- Carries two spray nozzles below a drone's arm. Datum: the lower end of the vertical stem that it hangs on.
- Stem: a 20 mm tube, cross-drilled for an M3 screw 14 mm above the datum, square to the line between the nozzles. The same screw holds a hose fitting on one side.
- Nozzles: 100 mm to each side, pointing down. They seat 70 mm below the datum with M16 × 1.5 shanks, 18 mm long. Above the thread each has a 14 mm collet, which ends 34 mm above the seat and takes an 8 mm hose from above.
- Each nozzle weighs 36 g. Liquid stays inside nozzles and hoses.
- Expect knocks from crops, and chemical mist all day.
- Nozzles are unscrewed for cleaning.
- 4,000 a year.

The load is light but the knocks are not, so I want a stiff, tough shape with little mass. PA6-GF30 is injection moulded as a channel that is open below, 18 mm wide with walls that taper, for draft, from 2.6 mm at the top to 2 mm at the open edge. The two wings slope down from the stem to the nozzles. Near the middle, where a knock bends most, the channel is 1 mm thicker.

The stem enters a 35 mm deep socket and stands on a 3 mm floor. Flats on the socket seat the screw, and a hexagon pocket holds its nut. Above the nut the socket stays plain and round: nothing is fastened there, and crops could catch on a lug.

Each nozzle screws into a round boss 22 mm across. The boss is open at the top, so the hose reaches the collet directly. Moulded cores would leave tapered holes, so these are drilled out. The first 21 mm are threaded M16 × 1.5, more than the shank's 18 mm, and the nozzle can seat on its shoulder.

CAD program (CadQuery, mm):

```python
"""Spray fork. A channel that is open below, with a socket for the stem and one for each nozzle. The stem's lower end is at z = -160."""

import math
import cadquery as cq

WALL = 3
COVER_WALL = 2.5
WALL_FILLET = WALL / 2
COVER_FILLET = COVER_WALL / 2
SCREW_HOLE = 3.4
LEG_D = 20
TEE_D = 27
PIN_FLAT, NUT_SINK, NUT_FLATS = TEE_D / 2 + 0.2, 1.2, 5.7  # M3 nuts lie in hexagon pockets
STEM_END = -160
STEM_PINS = (-52, -146)
FORK_TOP = -125
FORK_HUB = -184
FORK_SPREAD = 100
ELBOW_TOP = -201
ELBOW_END = -230
NOZZLE_SHANK = 16
NOZZLE_PITCH = 1.5
NOZZLE_TAP = 21
COLLET_TOP = -196


def tan(a):
    return math.tan(math.radians(a))


def rod(a, b, d, d_end=None):
    """A round bar from a to b, tapered if it has a second diameter."""
    a, b = cq.Vector(*a), cq.Vector(*b)
    along = b - a
    if d_end is None:
        bar = cq.Solid.makeCylinder(d / 2, along.Length, a, along)
    else:
        bar = cq.Solid.makeCone(d / 2, d_end / 2, along.Length, a, along)
    return cq.Workplane(obj=bar)


FORK_DEPTH, FORK_W, FORK_CREST, ELBOW_D, FORK_BEVEL, FORK_BAND = 18, 18, -162, 22, 2.4, 34


def fork_underside(x):
    return FORK_CREST - FORK_DEPTH + (ELBOW_TOP - FORK_CREST) * abs(x) / FORK_SPREAD


def fork_wing(inset):
    """The convex body inside flat faces (point, outward normal) and their mirror images, each moved in by inset."""
    slope = (FORK_CREST - ELBOW_TOP) / FORK_SPREAD
    lean = tan(1) if inset > 0 else -tan(1)
    facets = [((0, way * FORK_W / 2, FORK_CREST), (slope * lean, way, lean)) for way in (1, -1)]
    facets += [((0, way * FORK_W / 2, FORK_CREST - FORK_BEVEL), (slope, way, 1)) for way in (1, -1)]
    facets += [((0, 0, FORK_CREST), (slope, 0, 1))]
    body = cq.Workplane("XY").box(2 * (FORK_SPREAD - inset), 40, 300).translate((0, 0, -150))
    for point, normal in facets:
        for side in (1, -1):
            n = cq.Vector(side * normal[0], normal[1], normal[2]).normalized()
            face = cq.Plane(origin=cq.Vector(*point) - n * inset, normal=n)
            body = body.cut(cq.Workplane(face).rect(600, 600).extrude(300))
    return body


under = (
    cq.Workplane("XZ")
    .polyline([(-120, fork_underside(120)), (0, fork_underside(0)), (120, fork_underside(120)), (120, -400), (-120, -400)])
    .close()
    .extrude(20, both=True)
)
band = fork_wing(-1).intersect(cq.Workplane("XY").box(2 * FORK_BAND, 40, 300).translate((0, 0, -150)))
fork = fork_wing(0).union(band).cut(fork_wing(2.6)).cut(under)

# the long inside corners of the channel
fork = (
    fork.edges()
    .filter(lambda e: e.Length() > FORK_SPREAD and e.Center().z > fork_underside(FORK_SPREAD / 2) + 5)
    .fillet(COVER_FILLET)
)

# socket for the stem
for z, d in ((FORK_TOP, TEE_D - 1.5), (FORK_HUB, TEE_D - 1)):
    fork = fork.union(rod((0, 0, FORK_CREST - 2.5), (0, 0, z), TEE_D - 0.2, d))

# flats for a screw that passes through the tube along y
for way in (1, -1):
    fork = fork.union(rod((0, 0, STEM_PINS[1]), (0, way * PIN_FLAT, STEM_PINS[1]), 10.6, 9.6))

# sockets for the nozzles
for x in (FORK_SPREAD, -FORK_SPREAD):
    fork = fork.union(rod((x, 0, ELBOW_TOP + 1), (x, 0, ELBOW_END), ELBOW_D, ELBOW_D - 1))
    fork = fork.union(rod((x, 0, ELBOW_TOP + 1), (x, 0, ELBOW_TOP + 4), ELBOW_D).intersect(fork_wing(1.3)))

hollow_top = STEM_END - WALL
hollow = rod(
    (0, 0, FORK_HUB - 1), (0, 0, hollow_top), LEG_D + 2 * (hollow_top - FORK_HUB + 1) * tan(1), LEG_D
).edges(">Z").fillet(WALL_FILLET)
fork = (
    fork.cut(rod((0, 0, STEM_END), (0, 0, FORK_TOP), LEG_D + 0.1))
    .cut(hollow)
    .cut(rod((0, -20, STEM_PINS[1]), (0, 20, STEM_PINS[1]), SCREW_HOLE))
)

# keeps an M3 nut from turning
nut_pocket = (
    cq.Workplane("XZ", origin=(0, NUT_SINK - PIN_FLAT, STEM_PINS[1]))
    .polygon(6, NUT_FLATS / math.cos(math.radians(30)))
    .extrude(NUT_SINK + 1)
)
fork = fork.cut(nut_pocket)

for x in (FORK_SPREAD, -FORK_SPREAD):
    for d, top in ((NOZZLE_SHANK - NOZZLE_PITCH, COLLET_TOP), (NOZZLE_SHANK, ELBOW_END + NOZZLE_TAP)):
        fork = fork.cut(rod((x, 0, ELBOW_END), (x, 0, top), d))

result = fork
```
